- Job: the inner bearing of a small crank shaft that raises a drone's landing leg.
- Seat: a 10 mm reamed hole through an aluminium cheek 8.4 mm thick.
- Shaft: stainless, 7.93 mm. It steps up to 11.93 mm at 1.1 mm outside the cheek's outer face, and the step must run against something better than aluminium.
- Load: about 400 N across the shaft in a hard landing, with the shaft at rest. In use it turns half a turn each way at 45 degrees a second.
- Dusty, and nobody will oil it on a schedule.
- 120 a year.

The shaft turns slowly and seldom, so a plain bush is enough. In phosphor bronze, 400 N over 8 by 9 mm is under 6 MPa. Solid bronze holds no oil of its own, so bore and flange are greased at assembly, and wiped and greased again whenever the shaft is out. At 3 mm/s and half a turn at a time, that needs no schedule.

The body is 8 mm long, just inside the 8.4 mm cheek, and 0.03 over the seat's 10 mm for a press fit. Its last 0.4 mm tapers in to start it straight. A flange, 13 by 1 mm, lies on the cheek's outer face. The shaft's step runs against it with 0.1 mm of end play.

The bore is 8 mm. Pressing closes it by about 0.02, which leaves some 0.05 mm of the 0.07 to run in. The bore's mouth at the flange is chamfered by 0.4, so the shaft enters without scraping. It is turned from bar and reamed.

CAD program (build123d, mm):

```python
"""Cheek bush."""

import math
from build123d import *

BUSH_FLANGE = 1
CHEEK_BUSH = (8, 10, 8)


def outline(points):
    """A face through the corners (x, y) or (x, y, radius)."""
    corners, edges = [], []
    for before, here, after in zip(points[-1:] + points[:-1], points, points[1:] + points[:1]):
        p = Vector(*here[:2])
        a, b = (Vector(*before[:2]) - p).normalized(), (Vector(*after[:2]) - p).normalized()
        if len(here) > 2 and here[2]:
            half = math.radians(a.get_angle(b)) / 2
            leg = here[2] / math.tan(half)
            corners.append((p + a * leg, p + (a + b).normalized() * here[2] * (1 / math.sin(half) - 1), p + b * leg))
        else:
            corners.append((p, None, p))
    for (start, middle, end), following in zip(corners, corners[1:] + corners[:1]):
        if middle is not None:
            edges.append(Edge.make_three_point_arc(start, middle, end))
        if (following[0] - end).length > 1e-6:
            edges.append(Edge.make_line(end, following[0]))
    return Face(Wire(edges))


def turned(profile, mode=Mode.ADD, at=Location()):
    """An outline in radius and z, revolved."""
    revolve(at * Plane.XZ.location * outline(profile), Axis(at), mode=mode)


def flanged_bush(bore, seat, length):
    """Its profile, from the flange's face; it is pressed into the seat."""
    r, rim, end = seat / 2 + 0.015, seat / 2 + 1.5, BUSH_FLANGE + length
    return [(bore / 2 + 0.4, 0), (rim, 0), (rim, BUSH_FLANGE), (r, BUSH_FLANGE), (r, end - 0.4), (r - 0.25, end), (bore / 2, end), (bore / 2, 0.4)]


profile = flanged_bush(*CHEEK_BUSH)

with BuildPart() as piece:
    turned(profile)

result = piece.part
```
